This pulley drives the forearm roll of a robot arm. It sits on a hollow shaft with the cable harness running through it, so the bore must stay open from end to end.

Measure from the free end of the shaft, which is 28 mm in diameter. A 2 mm key lies from 3.8 to 13.8 mm and stands 0.8 mm proud. A flat 4.2 mm long and 0.5 mm deep is centred at 12 mm, 90° anticlockwise from the key as seen from the free end.

The belt is HTD 3M, 6 mm wide, and runs from 1.5 to 7.5 mm. We need 39 teeth. The motor's pulley guides the belt on the free-end side; yours must guide it on the other.

A motor plate lies 1.5 mm beyond the shaft's end, and a wall begins at 16.5 mm. Stay within 26 mm of the axis. The belt brings up to 2.3 N m at 3,700 rpm. Quantity: 400 a year.

With cables in the bore, no washer or screw can close the shaft's end. The key carries the torque and a set screw on the flat holds the pulley endwise.

That screw needs metal. Under the tooth grooves the wall is only about 3 mm, so the thread gets a plain hub beside the teeth, 40 mm across and 8 mm long, with 6 mm of wall. An M4 thread runs through its middle, 12 mm from the shaft's end, directly over the flat. A small spot face gives the drill a square start on the round hub.

The hub stands about 1.8 mm above the tooth tips, so it also serves as the belt's flange. The teeth take the other 8 mm. At 16 mm overall the pulley stops 0.5 mm short of the wall.

Key pressure is 2.3 / 0.014 = 164 N on 8 mm², or 21 MPa. Aluminium 6061-T6 is enough, and keeps the fast shaft light. It is turned, and the 39 grooves are milled.

CAD program (CadQuery, mm):

```python
"""J4 pulley. z = 0 is the hub's face toward the wall, and the shaft's free end lies at z = 16. The key is at +x, the set screw at +y."""

import math
import cadquery as cq

# HTD grooves, ISO 13050
PITCH, PITCH_LINE = 3, 0.38
GROOVE_R, DEPTH, TIP_R = 0.91, 1.28, 0.3
PULLEY_W, FLANGE, RIM = 9, 1, 2
GROOVE_FLARE = 7
TEETH = 39
HUB_H = 8
SHAFT = 28
KEY, KEY_DEPTH = 2, 1
LEAD = 0.3

r = TEETH * PITCH / (2 * math.pi) - PITCH_LINE
bore = SHAFT / 2
rim = round(r + RIM)
top = HUB_H + PULLEY_W - FLANGE


def groove_side():
    """One side of the groove that lies along +x: both ends of the flank, and the middle and end of the tip arc."""
    flare = math.radians(GROOVE_FLARE)
    along = cq.Vector(math.cos(flare), math.sin(flare))
    square = cq.Vector(-math.sin(flare), math.cos(flare))
    root = cq.Vector(r - DEPTH + GROOVE_R, 0)
    foot = root + square * (GROOVE_R + TIP_R)
    tip = foot + along * (math.sqrt((r - TIP_R) ** 2 - foot.dot(square) ** 2) - foot.dot(along))
    out = tip.normalized()
    points = [root + square * GROOVE_R, tip - square * TIP_R, tip + (out - square).normalized() * TIP_R, out * r]
    return [(v.x, v.y) for v in points]


def turn(point, angle):
    """The point turned about the origin."""
    a = math.radians(angle)
    x, y = point
    return x * math.cos(a) - y * math.sin(a), x * math.sin(a) + y * math.cos(a)


def toothed_ring():
    """What the belt's grooves leave open around the toothed outline."""
    upper = groove_side()
    lower = [(x, -y) for x, y in upper]
    step = 360 / TEETH
    ring = cq.Workplane("XY", origin=(0, 0, HUB_H)).circle(r + 1).moveTo(*lower[3])
    for k in range(TEETH):
        a = k * step
        ring = (
            ring.threePointArc(turn(lower[2], a), turn(lower[1], a))
            .lineTo(*turn(lower[0], a))
            .threePointArc(turn((r - DEPTH, 0), a), turn(upper[0], a))
            .lineTo(*turn(upper[1], a))
            .threePointArc(turn(upper[2], a), turn(upper[3], a))
            .threePointArc(turn((r, 0), a + step / 2), turn(lower[3], a + step))
        )
    return ring.close().extrude(top - HUB_H)


wheel = (
    cq.Workplane("XZ")
    .polyline([
        (bore, LEAD), (bore + LEAD, 0), (rim, 0), (rim, HUB_H), (r, HUB_H),
        (r, top - LEAD), (r - LEAD, top), (bore + LEAD, top), (bore, top - LEAD),
    ])
    .close()
    .revolve(360, (0, 0, 0), (0, 1, 0))
    .cut(toothed_ring())
)

reach = bore + KEY_DEPTH
keyway = cq.Workplane("XY").center(reach / 2, 0).rect(reach, KEY).extrude(HUB_H + PULLEY_W)

# Start of the set screw
spot = cq.Workplane("XZ", origin=(0, rim, HUB_H / 2)).circle(4.5 / 2).extrude(0.5)
# Set screw thread
thread = cq.Workplane("XZ", origin=(0, rim, HUB_H / 2)).circle(4 / 2).extrude(rim - bore + 2)

result = wheel.cut(keyway).cut(spot).cut(thread)
```
